- Closes each end of a sliding platform's fixed frame, so that fingers can't reach the drive pinion inside. 240 a year.
- Datum: the frame's middle, at the top face of its bottom guard.
- The guard and the two arms that bear the frame shut its underside, except for the last 53 mm at the end near the pinion. There a slot 15.5 mm high leads in over the arm, with the pinion's teeth about 80 mm inside.
- Two steel side beams, 232 mm apart inside.
- At one end, 160 mm from the pinion's axis and 127 mm from its teeth, two rail blocks overhang the opening. They are 86 mm wide, centred 68 mm each side of the middle, with their undersides at 40.5 mm.
- Between them a rack moves through. It reaches from 2 mm on one side of the middle to 18 mm on the other, its teeth down to 70.5 mm. With the platform drawn in, the rack ends about 100 mm inside this end, and the space between the blocks is empty up to the platform at 110 mm.
- At the other end, 570 mm from the pinion, there are only the rack and two moving rails, 45 mm wide, with undersides at 72.5 mm. With the platform fully out they are gone, and the last 390 mm of the frame is open on top.
- No load but knocks.

The end near the pinion sets the shape. A straight plate could rise only to the blocks and would leave a hole under the rack, so I add a tongue between them.

The lower part fills the 232 mm between the beams, from 1 to 39.5 mm, which keeps it 1 mm above the guard's level and leaves 1 mm to the blocks. The tongue is 40 mm wide, 5 mm clear of each block, and rises to 67.5 mm, 3 mm under the moving teeth. Beside the rack a gap 23 mm wide stays open above the tongue. With the platform drawn in there is no rack here, and the hole is 50 mm wide and 42.5 mm high. ISO 13857 asks for 850 mm behind such a hole, and the pinion's teeth are only 127 mm behind it. The slot under this end needs 120 mm and has about 80 mm. So this end doesn't keep fingers out.

At the far end the same piece leaves about 33 mm under the rails, and the pinion is 570 mm away. That isn't far enough either, since a slot of that height also needs 850 mm. A second shape wouldn't cure it: with the platform out, a hand comes in from above, about 140 mm from the teeth.

The two plates alone therefore don't guard the pinion, and the platform mustn't run with them alone. I ask the designer of the pinion's motor mount for a close shield:

- The mount is a plate beside the pinion, with its face 11 mm from the middle, on the side where the rack reaches 2 mm. It must stand from 1 to 108 mm above the datum, instead of from 4.5 to 76.5 mm, to shut that side up to the platform.
- A channel of 2 mm sheet, screwed to the mount's face, shuts the other three sides. It is 76 mm long, 35 mm deep and as high as the mount, which leaves 1 mm to the rail blocks. A 14 mm hole lets the head of the pinion's screw through.
- The channel's end walls are 38 mm from the pinion's axis. The rack reaches at least 51 mm past the axis, so it still covers them when a buffer gives 13 mm at the end of the travel.
- The end walls are cut out for the rack, with 3 mm under its teeth and 3 to 4 mm beside it. With the spaces between the teeth, no gap there is over 6 mm. ISO 13857 asks for 10 mm behind such a gap, and the pinion's teeth are at least 11 mm away, measured slantwise down from the cut-out's lower edge. The other gaps are at most 3 mm.

The shield stays well inside both end plates, so they keep their shape.

Each end plate is laser cut from 6 mm S355 and welded to the beams. That is stiff enough for knocks and thick enough to weld to heavy plate.

The part in OpenSCAD (millimetres):

```openscad
/*
Slide end plate.

x is 0 at the frame's middle, y is 0 in the middle of the plate's thickness, and the top face of the bottom guard is at z = 898.
*/

$fn = 96;

WALL_T = 6;
ARM_Z = [858, 898];
PLATFORM_T = 11.5;
PLATFORM_TOP = 1020;
UNDERSIDE = PLATFORM_TOP - PLATFORM_T;
TRACK = 136;
GUIDE_H = 70;
RAIL_BLOCK = [86, 139, 60.5];
SLIDE_BEAM_X = [399, 651];
SLIDE_BEAM_T = 20;
PAD_L = SLIDE_BEAM_X[1] - SLIDE_BEAM_X[0] - SLIDE_BEAM_T;
RACK_H = 40;

half = PAD_L / 2;
shoulder = UNDERSIDE - GUIDE_H - 1;
tongue = (TRACK - RAIL_BLOCK[0]) / 2 - 5;
bottom = ARM_Z[1] + 1;
top = UNDERSIDE - RACK_H - 3;
fillet_r = 3;

// A rectangle across u = 0, from v = low to v = high.
module band(half_width, low, high) {
    translate([-half_width, low])
        square([2 * half_width, high - low]);
}

module outline() {
    // Round the inner corners where the tongue meets the shoulders.
    offset(r = -fillet_r) offset(delta = fillet_r) {
        band(half, bottom, shoulder);

        // The tongue's rounded lower end lies inside the plate.
        offset(r = fillet_r) offset(delta = -fillet_r)
            band(tongue, shoulder - 3 * fillet_r, top);
    }
}

rotate([90, 0, 0])
    linear_extrude(height = WALL_T, center = true)
        outline();
```
